The body carries everything in a spray head and rests on the user's hand. Datum: centre of its foot; x forward, z up.

- **Pump cylinder:** 12.5 mm outside; axis through (0, 33), 30° down forward, from -6.2 to 22.4 mm along it. Underneath, an inlet port at 0.35 mm and an air vent at 13.1 mm.
- **Barrel:** 6.4 mm outside, rising 13° to (41.3, 47.6), where a 16.4 mm nozzle turns. Both tubes must join the body for good, tight at 6 bar.
- **Inlet insert:** 8.8 mm stem, tight at z 15.5 to 18.5; rim 21.5 mm inside, z -5.6 to -2.3. Its 3 mm ball, centred at z 19.3, may lift 1.2 mm. Vent air goes down round the stem.
- **Collar:** turns round the body between the foot and the insert's rim; its 2 mm lip lies at z -2.25 to -0.25 and has a 22.8 mm hole.
- **Trigger:** 10.4 mm wide, on a 3.1 mm pin at (39.4, 36.3); pin load 42 N.

The full sprayer weighs 550 g. Mould slides draw only square to each other. 2,000,000 a year.

Three bores at odd angles can't be drawn by square slides. So the two tubes go into the mould as liners and PP is injected round them, with a skin of 1.25 mm on the cylinder and 1 mm on the barrel. The mould parts on the middle plane. One slide forms the column from below, another the trigger's pocket from the front.

The column is 23 mm across. Inside it, a central riser takes the insert's stem in an 8.6 mm socket and feeds the inlet port. A bar across the riser at z 22 stops the ball. The ring-shaped space round the riser carries the vent's air. Under the foot, a skirt with a 0.35 mm barb holds the insert's rim.

The cheeks are about 1.1 mm thick at the pin: 21 N / (3.1 x 1.1) = 6 MPa. A tail, 10 mm wide, reaches 39.5 mm back to lie on the web of the thumb and carry the weight. A strap and a thin web tie it to the disc behind the nozzle.

The part in FreeCAD (millimetres):

```python
"""Body."""

import math

import FreeCAD as App
import Part
from FreeCAD import Vector

COLLAR_LIP = 2
PLAY = 0.25
RIM_H = 3.3
SKIRT_R, ROOM_R, SNAP_Z, SNAP, SNAP_RAMP = 10.9, 9.7, -3.2, 0.35, 0.6
SOCKET_R = 4.3
SOCKET_Z = 15.5
RISER_TOP = 33
SEAT_L = 3  # a seat's length without draft
RIM_Z = -PLAY - COLLAR_LIP
DECK_Z = RIM_Z - RIM_H
# side planes: x along the piece, y above it, z towards -y of the part
PUMP = App.Placement(Vector(0, 0, 33), App.Rotation(Vector(0, 1, 0), 30) * App.Rotation(Vector(1, 0, 0), 90))
BARREL = App.Placement(Vector(41.3, 0, 47.6), App.Rotation(Vector(0, 1, 0), -13) * App.Rotation(Vector(1, 0, 0), 90))
DRAFT, CORE_DRAFT = 1.5, 0.7
FOOT_R, FOOT_T, COLUMN_R, DOME_Z, DOME_TOP = 14, 2.2, 11.6, 14, (5, 30)
BULGE_R, BULGE_REAR, MOUTH, DISC_R, DISC_T = 7.5, -7.7, 22.4, 7.3, 1.5
CROWN_R, CROWN_REAR, LEDGE, HUB_R, HUB_AT = 4.7, -45, -3.6, 5.6, -3.6
CHEEK_UPPER = [(-45.5, 1.6), (-9, 1.6), (-4.2, LEDGE), (0, LEDGE), (0, -14.4)]  # along and above the barrel
CHEEK_LOWER = [(8, 13.2), (-1, 26)]
STRAP, STRAP_T = [(-26.3, 21.2), (-10.6, 34.8), (6.8, 44)], 2.2
TAIL, TAIL_TIP, TAIL_T = [(-40.5, 22.6), (-25, 21.6), (-8.5, 13.2)], -39.5, 1.8
WEB, WINDOW_R = [(29.6, 45), (0, 36), (-6.5, 26), (-8.8, 32.6), (-13, 32.8), (-3, 39.6), STRAP[-1], (18, 48.2)], 4
CHEEK_Y, STRAP_Y, WEB_Y, TAIL_Y = 6.8, 3.5, 1.4, 5  # half widths
POCKET_Y, POCKET_WALL, ROOF, ROOF_BEND, ROOM_TOP = 5.2, -37, -0.2, -24, (7.3, 24.3)
CYLINDER_R = 6.25
LEAD_R = 5.8
END_WALL = -0.4
SPRING_FLOOR, SPRING_ROOM_R, PAD_TOP, PAD = -5, 2.8, 7, (4.8, 7)
PORT_D = 1.4
VENT_AT = 13.1
VENT_D = 0.8
PORT_AT = END_WALL + PORT_D / 2 + 0.05
BARREL_R, SHEATH_R, SPIGOT_R, SPIGOT_END, KEY = 3.2, 4.2, 2.1, -40.2, (8, 1.2)
FUSE_RIB, CYLINDER_RIBS, BARREL_RIBS = 0.4, (6.5, 9.5, 17), (-28, -20, -12)  # sharp rings that melt into the body, seal and lock
BALL_D = 3
BALL_LIFT = 1.2
INLET_BALL, OUTLET_BALL = 19.3, -27
TIP_ROOT_R = 4.55
PIVOT = (32.5, 22.6)
PIN_D = 3


def on(plane, along, above=0, across=0):
    """A point of a side plane, in the head."""
    return plane.multVec(Vector(along, above, across))


def heading(plane):
    """The direction of a side plane's x."""
    return plane.Rotation.multVec(Vector(1, 0, 0))


def upright(points):
    """Points given as x and z."""
    return [Vector(x, 0, z) for x, z in points]


def polygon(points):
    """A closed wire of straight lines."""
    return Part.makePolygon([*points, points[0]])


def tangent_arc(start, tangent, end):
    """An arc that leaves its start along the tangent."""
    chord = end - start
    length = chord.Length
    chord.normalize()
    ahead = Vector(tangent).normalize()
    middle = start + (ahead + chord) * (length / (2 * (1 + ahead.dot(chord))))
    return Part.Arc(start, middle, end).toShape()


def domed(points):
    """A face whose last straight line goes on as an arc to the first point."""
    arc = tangent_arc(points[-1], points[-1] - points[-2], points[0])
    return Part.Face(Part.Wire([*Part.makePolygon(points).Edges, arc]))


def round_off(corners):
    """A closed wire with a fillet at each (corner, radius); radius 0 stays sharp."""
    ends = []
    for i, (corner, radius) in enumerate(corners):
        back = (corners[i - 1][0] - corner).normalize()
        ahead = (corners[i + 1 - len(corners)][0] - corner).normalize()
        reach = radius / math.tan(back.getAngle(ahead) / 2)
        ends.append((corner + back * reach, corner + ahead * reach))
    edges = []
    for i, (start, end) in enumerate(ends):
        corner, radius = corners[i]
        if radius:
            edges.append(tangent_arc(start, corner - start, end))
        edges.append(Part.LineSegment(end, ends[i + 1 - len(ends)][0]).toShape())
    return Part.Wire(edges)


def drafted(corners, rise):
    """A solid on a rounded outline, counter-clockwise about the rise, that narrows by the draft."""
    inset = rise.Length * math.tan(math.radians(DRAFT))
    top = []
    for i, (corner, radius) in enumerate(corners):
        before = (corner - corners[i - 1][0]).normalize()
        after = (corners[i + 1 - len(corners)][0] - corner).normalize()
        bend = before.cross(after).dot(rise) / rise.Length  # negative at an inner corner
        top_radius = radius - math.copysign(inset, bend) if radius else 0
        top.append((corner + rise + (after - before) * (inset / bend), top_radius))
    return Part.makeLoft([round_off(corners), round_off(top)], True, True)


def plate(wire, half):
    """A plate that reaches as far to both sides of the XZ plane."""
    return Part.Face(wire).extrude(Vector(0, 2 * half, 0)).translated(Vector(0, -half, 0))


def turn(plane, points):
    """A round piece about a side plane's x, from points along it and above it."""
    wire = polygon([on(plane, *point) for point in points])
    return Part.Face(wire).revolve(plane.Base, heading(plane), 360)


def rod(plane, radius, start, end):
    """A round bar along a side plane's x."""
    return Part.makeCylinder(radius, end - start, on(plane, start), heading(plane))


def cheek_pocket():  # the room between the cheeks; it draws along +x, under the barrel's tip
    front, bend = 75, on(BARREL, ROOF_BEND, ROOF)
    front_y = POCKET_Y + front * math.tan(math.radians(CORE_DRAFT))
    wedge = Part.Face(polygon([
        Vector(0, -POCKET_Y, -65), Vector(front, -front_y, -65), Vector(front, front_y, -65), Vector(0, POCKET_Y, -65),
    ])).extrude(Vector(0, 0, 130))
    way_in = Part.Wire(Part.makeCircle(LEAD_R + 0.1, on(PUMP, MOUTH), heading(PUMP)))  # way in for the piston's seals
    outline = polygon([
        on(PUMP, MOUTH, -10), Vector(front, 0, DECK_Z - 4), Vector(front, 0, bend.z + 0.7), bend,
        on(BARREL, POCKET_WALL, ROOF), on(BARREL, POCKET_WALL, -6), on(PUMP, MOUTH),
    ])
    return (
        plate(outline, CHEEK_Y)
        .common(wedge)
        .cut(rod(PUMP, BULGE_R, BULGE_REAR, MOUTH))  # a skin stays round each liner
        .cut(rod(BARREL, SHEATH_R, CROWN_REAR, 0))
        .fuse(Part.Face(way_in).extrude(Vector(front, 0, 0)))
    )


def column_room():  # ring-shaped air room, and the riser with the socket for the insert's stem
    stop = INLET_BALL + BALL_D / 2 + BALL_LIFT
    widening = math.tan(math.radians(CORE_DRAFT))
    top_x = 0.5 + RISER_TOP * widening
    bar = plate(  # bar across the riser that stops the inlet ball
        polygon(upright([(-0.5, stop), (0.5, stop), (top_x, stop + RISER_TOP), (-top_x, stop + RISER_TOP)])),
        SOCKET_R,
    )
    room = (
        domed(upright([
            ROOM_TOP, (SOCKET_R + 1.6, ROOM_TOP[1]), (SOCKET_R + 1.4, SOCKET_Z), (SOCKET_R, SOCKET_Z),
            (SOCKET_R, SOCKET_Z + SEAT_L), (SOCKET_R - 0.15, RISER_TOP), (0, RISER_TOP),
            (0, DECK_Z), (ROOM_R + 0.2, DECK_Z), (ROOM_R, DOME_Z),
        ]))
        .revolve(Vector(0, 0, 0), Vector(0, 0, 1), 360)
        .cut(bar)
        .cut(rod(PUMP, BULGE_R, BULGE_REAR, MOUTH))
    )
    for along, d in ((PORT_AT, PORT_D), (VENT_AT, VENT_D)):  # pins that shut on the cylinder round its inlet port and its vent
        top = on(PUMP, along, -CYLINDER_R) + Vector(0, 0, 1.1)
        pin = Part.makeCone(d / 2 + 0.5, d / 2 + 0.5 + 6 * widening, 6, top, Vector(0, 0, -1))
        room = room.fuse(pin)
    return room


def fuse_ribs(plane, radius, places):
    return [
        turn(plane, [(along - FUSE_RIB, radius - 0.1), (along, radius + FUSE_RIB), (along + FUSE_RIB, radius - 0.1)])
        for along in places
    ]


def cylinder_form():  # the cylinder's outside, with the pad that the barrel's foot lies on
    rear = SPRING_FLOOR - 1.2
    spread = PAD_TOP * math.tan(math.radians(DRAFT))
    half_y, half_x = PAD[0] / 2 + spread, PAD[1] / 2 + spread
    pad_corners = [
        (on(PUMP, PORT_AT + 0.5 + x, 0, y), 1.5 + spread)
        for y, x in ((-half_y, -half_x), (half_y, -half_x), (half_y, half_x), (-half_y, half_x))
    ]
    pad = drafted(pad_corners, on(PUMP, 0, PAD_TOP) - on(PUMP, 0))
    cylinder = turn(PUMP, [(rear, 0), (rear, SPRING_ROOM_R + 0.5), (END_WALL - 1.4, CYLINDER_R), (MOUTH, CYLINDER_R), (MOUTH, 0)])
    return cylinder.multiFuse([pad, *fuse_ribs(PUMP, CYLINDER_R, CYLINDER_RIBS)])


def barrel_form():  # the barrel's outside as far as the disc's face
    keys = Part.makeBox(DISC_T, *KEY, Vector(-DISC_T, -KEY[0] / 2, -KEY[1] / 2))  # two keys that take the nozzle's torque into the disc
    keys.Placement = BARREL
    barrel = turn(BARREL, [(SPIGOT_END, 0), (SPIGOT_END, SPIGOT_R), (OUTLET_BALL - 6, SPIGOT_R), (OUTLET_BALL - 2, BARREL_R),
                           (0, BARREL_R), (0, 0)])
    return barrel.multiFuse([*fuse_ribs(BARREL, BARREL_R, BARREL_RIBS), keys])


# bulge round the cylinder, domed at the rear, and cut off along the cheeks' hem
hem_start = Vector(CHEEK_LOWER[0][0], 0, CHEEK_LOWER[0][1])
hem = on(BARREL, *CHEEK_UPPER[-1]) - hem_start
above_hem = Part.makeBox(200, 200, 100, Vector(-100, -100, 0.5))
above_hem.Placement = App.Placement(hem_start, App.Rotation(Vector(1, 0, 0), hem))
bulge = [(BULGE_REAR, 2.5), (BULGE_REAR, 0), (2 * MOUTH, 0), (2 * MOUTH, BULGE_R), (END_WALL - 0.8, BULGE_R)]
body = (
    domed([on(PUMP, *point) for point in bulge])
    .revolve(PUMP.Base, heading(PUMP), 360)
    .common(above_hem)
)

# cheeks, drafted to both sides of the parting plane, with rounded edges
corners = [on(BARREL, *corner) for corner in CHEEK_UPPER]
cheek = drafted(
    [(corners[0], 4), *[(corner, 0) for corner in reversed(upright(CHEEK_LOWER))],
     *[(corner, 1) for corner in reversed(corners[1:])]],
    Vector(0, -CHEEK_Y, 0),
)
cheek = cheek.makeFillet(0.5, [edge for edge in cheek.Edges if edge.CenterOfMass.y < 0.01 - CHEEK_Y])
cheeks = cheek.fuse(cheek.mirror(Vector(0, 0, 0), Vector(0, 1, 0)))
body = body.fuse(cheeks)

# foot and domed column
column = domed(upright([
    DOME_TOP, (0, DOME_TOP[1]), (0, 0), (SKIRT_R, 0), (FOOT_R, 0.15), (FOOT_R, FOOT_T - 0.15),
    (COLUMN_R, FOOT_T + 0.15), (COLUMN_R - 0.2, DOME_Z),
])).revolve(Vector(0, 0, 0), Vector(0, 0, 1), 360)
foot_edges = [
    edge for edge in column.Edges
    if isinstance(edge.Curve, Part.Circle) and abs(edge.CenterOfMass.z - FOOT_T) < 0.2
]
column = column.makeFillet(1, foot_edges)
body = body.fuse(column)

# skirt with the barb that holds the insert
barb = SNAP_Z - SNAP_RAMP
skirt = Part.Face(polygon(upright([
    (0, 0), (SKIRT_R, 0), (SKIRT_R, SNAP_Z - 0.2), (SKIRT_R + SNAP, barb), (SKIRT_R + SNAP, barb - 0.6),
    (SKIRT_R - 0.2, DECK_Z), (0, DECK_Z),
]))).revolve(Vector(0, 0, 0), Vector(0, 0, 1), 360)
body = body.fuse(skirt)

# tail, round at its tip: a piece of a drafted ring that ends inside the column
arc = Part.Arc(*upright(TAIL)).toShape().Curve
outer, inner = arc.Radius, arc.Radius - TAIL_T
half = TAIL_Y + 1
lean = half * math.tan(math.radians(DRAFT))
tip_x = TAIL_TIP + TAIL_Y
tip = Part.Arc(Vector(tip_x, TAIL_Y, 0), Vector(TAIL_TIP, 0, 0), Vector(tip_x, -TAIL_Y, 0)).toShape()
sides = Part.makePolygon([
    Vector(tip_x, -TAIL_Y, 0), Vector(TAIL_Y, -TAIL_Y, 0), Vector(TAIL_Y, TAIL_Y, 0), Vector(tip_x, TAIL_Y, 0),
])
tail_outline = Part.Face(Part.Wire([tip, *sides.Edges])).extrude(Vector(0, 0, DOME_TOP[1]))
ring = [(inner, 0), (inner + lean, -half), (outer - lean, -half), (outer, 0), (outer - lean, half), (inner + lean, half)]
tail = (
    Part.Face(polygon([arc.Center + Vector(x, y, 0) for x, y in ring]))
    .revolve(arc.Center, Vector(0, 1, 0), 360)
    .common(tail_outline)
)
body = body.fuse(tail)

# strap from the tail over the back to the barrel's disc
strap_start, strap_middle, strap_end = upright(STRAP)
rear_arc = Part.Arc(strap_start, strap_middle, strap_end).toShape()
front_arc = tangent_arc(strap_end, rear_arc.tangentAt(rear_arc.LastParameter), on(BARREL, -DISC_T / 2, DISC_R - 1.3))
back = Part.Wire([rear_arc, front_arc])
across = Vector(0, 1, 0)
outward = rear_arc.tangentAt(rear_arc.FirstParameter).cross(across)
section = Part.Ellipse(strap_start + across * STRAP_Y, strap_start + outward * (STRAP_T / 2), strap_start)
strap = back.makePipeShell([Part.Wire(section.toShape())], True, False, 1)
body = body.fuse(strap)

# web under the strap, rounded at the tail's window
web = [(corner, 0) for corner in [*upright(WEB), on(BARREL, -1, DISC_R - 1.3), on(BARREL, -1)]]
web[3] = (web[3][0], WINDOW_R)
body = body.fuse(plate(round_off(web), WEB_Y))

# crown over the barrel, and the disc behind the nozzle on its hub
crown = turn(BARREL, [
    (CROWN_REAR, 0), (CROWN_REAR, CROWN_R - 2), (CROWN_REAR + 9, CROWN_R), (HUB_AT - 0.4, CROWN_R), (HUB_AT, HUB_R),
    (-DISC_T, HUB_R), (0.1 - DISC_T, DISC_R), (-0.1, DISC_R), (0, TIP_ROOT_R), (0, 0),
])
body = body.fuse(crown)

body = body.cut(cheek_pocket()).cut(column_room()).cut(cylinder_form()).cut(barrel_form())

# pivot holes
pivot = Part.makeCylinder(PIN_D / 2 + 0.18, 2 * CHEEK_Y, on(PUMP, *PIVOT, CHEEK_Y), Vector(0, 1, 0))
result = body.cut(pivot).removeSplitter()
Part.show(result)
```
